This bracket joins the front left folding arm of a spraying drone to the frame. Take the hinge axis at mid-height as datum.

- **Frame:** a flat beam face 42 mm inboard, tilted 2° to the axis. In that face the axis leans 16° aft of the beam's own height. Four M6 screws at ±24 mm along the beam and ±17 mm across it, two 8 mm dowels at ±28 mm along it, and a 30 mm cable port at the centre, through which plugs must pass.
- **Arm:** points 25° forward when open and folds 110° aft. Its lugs reach ±31 mm; beyond them are 18 mm sleeves in bushes of 20 mm outside diameter. Its flat stop lies 22 mm out from the axis.
- **Latch:** a 14 mm cross pin 42 mm to the open arm's forward side, square to the arm, and 2 mm inboard along it, pulled with 1 kN. Its M6 screw swings 38° clear.

Rotor thrust is 226 N in hover and 356 N at most, 700 mm out. Wet, with farm chemicals. 20,000 a year.

Full thrust puts 356 N x 0.7 m = 250 N m on the hinge. I carry it on two cheeks just outside the lugs, with 69 mm between the bushes' centres, so each bush sees 3.6 kN. Over the 5 mm that a bush fills of its 20 mm bore, that is 36 MPa.

At 20,000 a year a die casting in A380 pays, painted against chemicals. The cheeks and the 5 mm web on the latch side form an open fork with 0.55° of draft. Only the inside of the fork, the bores and the foot's holes are machined.

The foot is 7 mm thick, with an opening of about 38 mm for the plug. Its dowel holes are 8.1 mm, so that scatter in the dowels' distance doesn't stop assembly; the dowels take the arm's twist.

A slot in the web lets the latch screw swing out, and the slot's end stops it at 38°.

The part in FreeCAD (millimetres):

```python
"""Front left hinge bracket."""

import math
import FreeCAD as App
import Part
from FreeCAD import Vector

SIDES = 1, -1
DRAFT = 1.5
CLEAR = {3: 3.4, 4: 4.5, 5: 5.5, 6: 6.6}
FRAME_RAKE = 9
CROSS_W = 60
CROSS_H = 46
CROSS_BOSS = 12
PORTS = [(a * (CROSS_W - CROSS_BOSS) / 2, b * (CROSS_H - CROSS_BOSS) / 2) for a in SIDES for b in SIDES]
CABLE_WAY = 33  # sets the foot's tapered opening, through which the plugs pass
DOWELS = [(side * 28, 0) for side in SIDES]
DOWEL_HOLE = 8.1
HEADING, DIHEDRAL, HINGE_ROLL, REACH, FOOT = -25, 1.3, -7.5, 42, 7
STOP = 22
CHEEK_IN, CHEEK_OUT, WEB_IN, WEB_OUT = 32, 37.5, 46, 51
FORK_END, FORK_R, FORK_FLOOR = 2 - WEB_IN, 6.5, -24  # the milled part of a bracket's fork
BUSH_D = 20
LATCH_PIN = (-2, -42)
LATCH_PIN_D = 14
PIN_PLAY = 0.1
LINK_SWING = 38

X, Y, Z = Vector(1, 0, 0), Vector(0, 1, 0), Vector(0, 0, 1)


def sin(degrees):
    return math.sin(math.radians(degrees))


def cos(degrees):
    return math.cos(math.radians(degrees))


def tan(degrees):
    return math.tan(math.radians(degrees))


def seat(origin, z, x):
    return App.Placement(origin, App.Rotation(x, z.cross(x), z, "ZXY"))


def box(x0, x1, y0, y1, radius=0):
    return [(x0, y0, radius), (x1, y0, radius), (x1, y1, radius), (x0, y1, radius)]


def outline(corners, z, inset=0):
    """The wire of a convex, counterclockwise polygon through corners (x, y, radius), moved in by inset."""
    spots = [Vector(c[0], c[1], z) for c in corners]
    bends = []
    for k, corner in enumerate(corners):
        before = (spots[k] - spots[k - 1]).normalize()
        after = (spots[(k + 1) % len(spots)] - spots[k]).normalize()
        half = before.getAngle(after) / 2
        inward = Z.cross(before + after).normalize()
        tip = spots[k] + inward * (inset / math.cos(half))
        radius = corner[2] - inset if len(corner) > 2 and corner[2] else 0
        back = radius * math.tan(half)
        bends.append((tip - before * back, tip + inward * (radius / math.cos(half) - radius), tip + after * back, radius))
    edges = []
    for bend, following in zip(bends, bends[1:] + bends[:1]):
        if bend[3]:
            edges.append(Part.Arc(*bend[:3]).toShape())
        edges.append(Part.LineSegment(bend[2], following[0]).toShape())
    return Part.Wire(edges)


def pad(corners, z0, z1, draft=DRAFT, at=App.Placement()):
    """An outline extruded from z0 to z1, narrowing by its draft."""
    if draft:
        solid = Part.makeLoft([outline(corners, z0), outline(corners, z1, abs(z1 - z0) * tan(draft))], True, True)
    else:
        solid = Part.Face(outline(corners, z0)).extrude(Z * (z1 - z0))
    return solid.transformed(at.toMatrix())


def holes(spots, d, z0, z1, at=App.Placement()):
    return [Part.makeCylinder(d / 2, z1 - z0, Vector(x, y, z0)).transformed(at.toMatrix()) for x, y in spots]


CENTRE = [(0, 0)]
ALONG_X = seat(Vector(), X, Y)  # sketch in y, z
ACROSS = App.Placement(Vector(), App.Rotation(X, 90))  # sketch in x, z; its z runs to -y

# the hinge's directions, and the bracket's place from the middle of the beam's face
heading = App.Rotation(Z, HEADING) * App.Rotation(Y, -DIHEDRAL)
along = heading.multVec(X)
axis = (heading * App.Rotation(X, HINGE_ROLL)).multVec(Z)
out = (X - axis * axis.x).normalize()
place = seat(out * REACH, axis, out)

# how far the open arm stands off its bracket's x
swing = math.degrees(out.getAngle(along))
back, lean = -REACH - 12, tan(0.55)
# the beam's face as seen from the bracket, z outward and x along the crossbeam's y
foot = place.inverse() * App.Placement(Vector(), App.Rotation(X, FRAME_RAKE)) * ALONG_X
hinge = App.Placement(Vector(), App.Rotation(Z, -swing))
tip = (STOP - (WEB_OUT + 4) * sin(swing)) / cos(swing)
nose = hinge.multVec(Vector(STOP, STOP * tan((swing + 80) / 2), 0))

bracket = pad([(back, -WEB_OUT - 4), (tip, -WEB_OUT - 4), (nose.x, nose.y), (back, nose.y + (nose.x - back) * tan(10))]
              if False else
              [(back, -WEB_OUT - 4), (tip, -WEB_OUT - 4), (nose.x, nose.y), (STOP - 0.5, nose.y)]
              if False else
              [(back, -WEB_OUT - 4), (tip, -WEB_OUT - 4), (nose.x, nose.y, STOP - 0.5), (back, nose.y + (nose.x - back) * tan(10))],
              -50, 50, 0)
bracket = bracket.common(pad(box(-WEB_OUT, 80, -CHEEK_OUT, CHEEK_OUT, 7), STOP, back, -0.55, ALONG_X))
bracket = bracket.cut(pad(box(-WEB_IN, 80, -CHEEK_IN + 0.3, CHEEK_IN - 0.3, 2), STOP + 1, back, 0.55, ALONG_X))
plate = pad(box(-WEB_OUT + 2, 38, -CHEEK_OUT + 1, CHEEK_OUT - 1, 6), back, back + 30, at=ALONG_X)
plate = plate.cut(Part.makeBox(200, 200, 50, Vector(-100, -100, FOOT)).transformed(foot.toMatrix()))
bracket = bracket.fuse(plate).removeSplitter()
bracket = bracket.cut(Part.makeBox(200, 200, 50, Vector(-100, -100, -50)).transformed(foot.toMatrix()))
opening = (CABLE_WAY + 7) / 2
bracket = bracket.cut(Part.makeCone(opening, opening - 28 * tan(4), 28, Vector(back + 28, 0, 0), -X))

# the latch's screw swings through this slot in the web, whose end stops it
pin, swung = hinge.multVec(Vector(*LATCH_PIN, 0)), swing + LINK_SWING
slot = pin.x + (WEB_IN - (STOP + 1 - pin.x) * lean + pin.y) / tan(swung) - 3.03 / sin(swung)
bracket = bracket.cut(pad([(slot, -3.6, 1), (STOP, -4.6), (STOP, 4.6), (slot, 3.6, 1)], WEB_IN - 5, WEB_OUT + 5, 0, ACROSS))

bracket = bracket.cut(pad(box(FORK_END, 60, -CHEEK_IN, CHEEK_IN, FORK_R), FORK_FLOOR, STOP + 2, 0, ALONG_X))
for hole in (holes(CENTRE, BUSH_D, -50, 50)
             + holes(PORTS, CLEAR[6], -1, FOOT + 1, foot)
             + holes(DOWELS, DOWEL_HOLE, -1, FOOT + 1, foot)
             + holes([LATCH_PIN], LATCH_PIN_D + PIN_PLAY, -50, 50, hinge)):
    bracket = bracket.cut(hole)

result = bracket.removeSplitter()
Part.show(result)
```
